A spraying drone stands on two runners, each under a pair of legs. We need 60,000 runners a year.

- Each leg ends in a split clamp, 30 mm long, with a round bore of 18.15 mm. The clamps' centres lie 68.5 mm either side of the runner's middle. An M3 bolt crosses each clamp through the runner's axis, 20° from level, and must stop it from turning or sliding.
- A rubber cap with a 17.2 mm bore is stretched over each end.
- So that the drone doesn't tip forward or back, the runner must be at least 450 mm long.
- In a hard landing, 265 N may come down on one end alone.
- Wet crops, fertiliser, pesticide and stones.

Round clamps and long, plain ends call for a tube. It is sawn from 18 x 1.5 mm 6061-T6, drilled in a jig, and anodised against fertiliser.

It is 500 mm long, so an end stands 166.5 mm beyond its clamp. A landing on that end gives 265 N x 0.1665 m = 44 N m. The tube's section modulus is 296 mm³, which makes 149 MPa at the clamp's edge. Even if the clamp gave no support up to its bolt, the stress there would be about 167 MPa. The alloy yields at roughly 275 MPa.

At 68.5 mm either side of the middle, a 3.4 mm hole passes through both walls for the M3 bolt. It lies only 20° from level, so it takes little from the section that bends. The caps stretch by 0.8 mm over the ends and need no other fixing.

The model, in build123d:

```python
"""Skid: x runs along it from one end, and z along the clamps' bolts, which lie 20° from level on the drone."""

from build123d import *

CLEAR = {3: 3.4, 4: 4.5, 5: 5.5, 6: 6.6}  # ISO 273 medium
LEG_Y = 68.5
LEG_WALL = 1.5
SKID_D = 18
SKID_LEN = 500


def rod(start, way, d, length):
    return Solid.make_cylinder(d / 2, length, Plane(start, z_dir=way))


def make_tube(d, wall, length):
    with BuildPart() as tube:
        with BuildSketch(Plane.YZ):
            Circle(d / 2)
            Circle(d / 2 - wall, mode=Mode.SUBTRACT)
        extrude(amount=length)
    return tube.part


def skid_holes():
    return [(Vector(SKID_LEN / 2 + y, 0, side * SKID_D / 2), Vector(0, 0, -side), CLEAR[3]) for y in (LEG_Y, -LEG_Y) for side in (1, -1)]


with BuildPart() as skid:
    add(make_tube(SKID_D, LEG_WALL, SKID_LEN))
    add([rod(at, way, d, 4) for at, way, d in skid_holes()], mode=Mode.SUBTRACT)

result = skid.part
```
